Two shafts pass through the left side plate of a tiller into an oil-filled chain case, and one design of bearing housing must serve both. That makes 600 a year.

Distances run outwards from the machine's middle.

- Side plate: 725 to 733, with a 100.4 mm hole on each shaft's axis.
- Bearing: 85 outside, 23 wide, at 723 to 746. It must be held both ways.
- Shaft seal: 72 outside, 8 wide, from 707, on a 55 mm land.
- On the rotor's shaft, a guard tube of 89 mm bore comes towards you and ends at 711. Make a narrow, winding gap with it against wound-up grass. The shaft's 76 mm collar ends at 701.
- In the case, the chain starts at 759, and the case wall comes within 86 mm of the axis.

The chain loads the bearing with up to 25 kN, square to the shaft. Oil must not leak along the plate.

This is a thick ring with several bores, so it is sand cast in iron with a cored bore, then turned and drilled.

A 100 mm spigot fits the plate's hole and takes the chain's pull directly: 25,000 / (100 × 8) = 31 MPa on the plate's edge, so the bolts need not work in shear. The 182 mm flange lies against the plate's inner face, with 0.4 mm left for a squeezed paper gasket. Six 11 mm holes sit on a 75 mm radius. Nuts or heads there stay inside the case wall, 86 mm away. That puts them in the oil, which can creep along the bolts to the plate's dry side, so each bolt needs a sealing washer with a rubber lip under its head.

The bearing bore is 84.98 mm. A shoulder at 723 stops the bearing on one side, and a groove for a retaining ring holds it on the other. The seal has its own 72 mm bore behind that shoulder, and goes in first from the bearing's side.

Towards the rotor, an 86 mm boss runs 8 mm deep into the guard tube with 1.5 mm of gap all round. The outer end stops at 755, clear of the chain.

CAD program (OpenSCAD, mm):

```openscad
// Drive block.

$fn = 96;

HALF = 725;
M10 = 11;
PAPER_T = 0.5;
PAPER = 0.85 * PAPER_T;
BOSS_D = 86;
BOSS_Y = 703;
SEAL_Y = 707;
BLOCK_BOLTS = [for (a = [225, 315, 45, 135, 0, 180]) 75 * [cos(a), sin(a)]];
BLOCK_Y = 713;
BLOCK_END = 755;
SEAT_Y = 723;
HUB_FROM = 746;
SEAT_85 = 84.98;

// A half section of (radius, z) revolved about z.
module turned(points) {
    rotate_extrude($fn = 360)
        polygon(points);
}

// A stepped contour from (diameter, end) pairs, chamfered at both ends; a negative edge is for a bore.
function steps(start, lengths, edge = 1) =
    let (
        points = [
            for (i = [0 : len(lengths) - 1])
                each [
                    [lengths[i][0] / 2, i == 0 ? start : lengths[i - 1][1]],
                    [lengths[i][0] / 2, lengths[i][1]]
                ]
        ],
        n = len(points),
        first = points[0],
        last = points[n - 1]
    )
    [
        first - [edge, 0],
        first + [0, abs(edge)],
        for (i = [1 : n - 2]) points[i],
        last - [0, abs(edge)],
        last - [edge, 0]
    ];

function reversed(points) = [for (i = [len(points) - 1 : -1 : 0]) points[i]];

module hub(start, outside, bore) {
    turned(concat(steps(start, outside), reversed(steps(start, bore, edge = -0.6))));
}

BLOCK_D = 182;

module drive_block_blank() {
    hub(BOSS_Y,
        [[BOSS_D, BLOCK_Y], [BLOCK_D, HALF - PAPER], [100, BLOCK_END]],
        [[58, SEAL_Y], [72, SEAT_Y], [SEAT_85, HUB_FROM], [88.5, HUB_FROM + 3.15], [SEAT_85, BLOCK_END]]);
}

module holes() {
    for (p = BLOCK_BOLTS)
        translate([p[0], p[1], HALF])
            cylinder(d = M10, h = 500, center = true);
}

difference() {
    drive_block_blank();
    holes();
}
```
